A benchtop wafer dryer stands on a closed polypropylene base. This panel is the base's upper wall and catches leaks from above. x runs from the cabinet's middle, y from its front.

- Base sides 392 mm apart hold its edges in grooves 12.1 mm wide and 2 mm deep. A sill with its back at y 32 has the same groove.
- Cross walls 12 mm thick support it from below, starting at y 82, 270, 480 and 623. The last ends flush at y 635.
- It carries a tray with a 35 kg spinning unit (estimated), 86 N at each M6 screw: x −172 and 140, y 110 and 300.
- Two equipment panels take M6 screws at x −114 and 86, y 470, 530 and 590.
- A drain box's end walls, 120 mm wide and milled to 10 mm thick at the foot, stand at x −16, y 395 and 590.
- An 8 mm rear panel stands on the back edge.
- No spill may enter the base. Dilute peroxide is used for wiping.
- 200 a year.

Spills decide the screw holes. All ten are blind, 7 mm across and 9.5 mm deep for brass M6 inserts, so 2.5 mm of the 12 mm sheet stays closed under each.

I rout the deck from polypropylene sheet. It stands peroxide and can be hot-gas welded to the polypropylene base, and 200 a year don't call for a mould.

The panel is 396 mm wide and starts at y 30, so it enters the grooves of both sides and the sill by 2 mm. Underneath, three grooves and a rear rebate, 2 mm deep, take the cross walls. With 0.1 mm of play they place each wall for welding without a jig. Extruded 12 mm sheet can run 0.4 mm over, and then won't enter a 12.1 mm groove. So deck and cross walls are cut from one batch, which is measured at its thickest place before routing. The model takes that thickness as SHEET_T, here 12.0 mm, and cuts the grooves 0.1 mm wider: 12.5 mm for sheet of 12.4 mm. The rear rebate grows forward, so the last wall stays flush at y 635. I ask the designer of the sides and sill to cut their grooves for deck and walls 0.1 mm wider than the measured sheet too. The deck's must grow upward, so that its underside stays at the height of the walls, and the last wall's forward.

On top, two grooves 10.1 mm wide and 2 mm deep hold the drain box's end walls. Their round ends lie beyond the 120 mm walls, so the square corners drop in without hand work. A rebate 8 mm wide and 2 mm deep along the back edge seats the rear panel.

The model, in build123d:

```python
"""Deck. Carries the spinning unit's tray and both equipment panels on brass inserts, in blind holes that let no spill into the base"""

from build123d import *

INSERT = {4: (5, 8), 5: (6, 10), 6: (7, 8)}  # hole, length
WIDTH = 416
DEPTH = 635
PLATE = 12
SHEET_T = 12.0  # measure each batch at its thickest place and set this before routing; 12 mm sheet can run 0.4 over
REAR_T = 8
BASE_INSIDE = WIDTH - 2 * PLATE
DADO = 2
DADO_PLAY = 0.1
DECK_W = BASE_INSIDE + 2 * DADO
DECK_HOLE_DEPTH = 9.5
SILL_T = 20
RIB_Y = (82, 270, 480, DEPTH - SHEET_T)
AXIS_X = -16
TRAY_W = 288
TRAY_SCREW_AT = [(AXIS_X + side * (TRAY_W / 2 + 12), y) for y in (110, 300) for side in (-1, 1)]
BOX_W = 120
BOX_Y = (395, 600)
VALVE_PANEL_X, POWER_PANEL_X, FLANGE_HOLE = -100, 72, 14
FOOT_SCREW_Y, SHELF_SCREW_Y = (470, 530, 590), (415, 590)
PANEL_HOLE_X = (VALVE_PANEL_X - FLANGE_HOLE, POWER_PANEL_X + FLANGE_HOLE)
FOOT_SCREW_AT, SHELF_SCREW_AT = ([(x, y) for x in PANEL_HOLE_X for y in row] for row in (FOOT_SCREW_Y, SHELF_SCREW_Y))


def dadoes(rooms):
    """Straight grooves and rebates, each by its spans in x, y and z."""
    for spans in rooms:
        with Locations(tuple(sum(span) / 2 for span in spans)):
            Box(*[abs(end - start) for start, end in spans], mode=Mode.SUBTRACT)


def centred(size):
    return -size / 2, size / 2


BELOW = (Align.CENTER, Align.CENTER, Align.MAX)
IN_BACK = (-SHEET_T, DADO - SHEET_T)
DECK_FRONT = PLATE + SILL_T - DADO
RIB_SPANS = [(y, y + SHEET_T + DADO_PLAY) for y in RIB_Y]
DECK_DADOES, DECK_REBATE = [(centred(DECK_W), span, IN_BACK) for span in RIB_SPANS], (centred(DECK_W), (DEPTH - REAR_T, DEPTH), (-DADO, 0))
BOX_SEAT_W = PLATE - DADO + DADO_PLAY
BOX_SEATS = [((AXIS_X - BOX_W / 2, AXIS_X + BOX_W / 2), (y, y + BOX_SEAT_W), (-DADO, 0)) for y in (BOX_Y[0], BOX_Y[1] - BOX_SEAT_W)]

with BuildPart() as part:
    with Locations((0, (DEPTH + DECK_FRONT) / 2)):
        Box(DECK_W, DEPTH - DECK_FRONT, SHEET_T, align=BELOW)
    with Locations(*TRAY_SCREW_AT, *FOOT_SCREW_AT):
        Hole(INSERT[6][0] / 2, DECK_HOLE_DEPTH)
    dadoes([*DECK_DADOES, DECK_REBATE])
    with BuildSketch(), Locations(*[(AXIS_X, sum(span) / 2) for _, span, _ in BOX_SEATS]):
        SlotCenterToCenter(BOX_W, BOX_SEAT_W)
    extrude(amount=-DADO, mode=Mode.SUBTRACT)

result = part.part
```
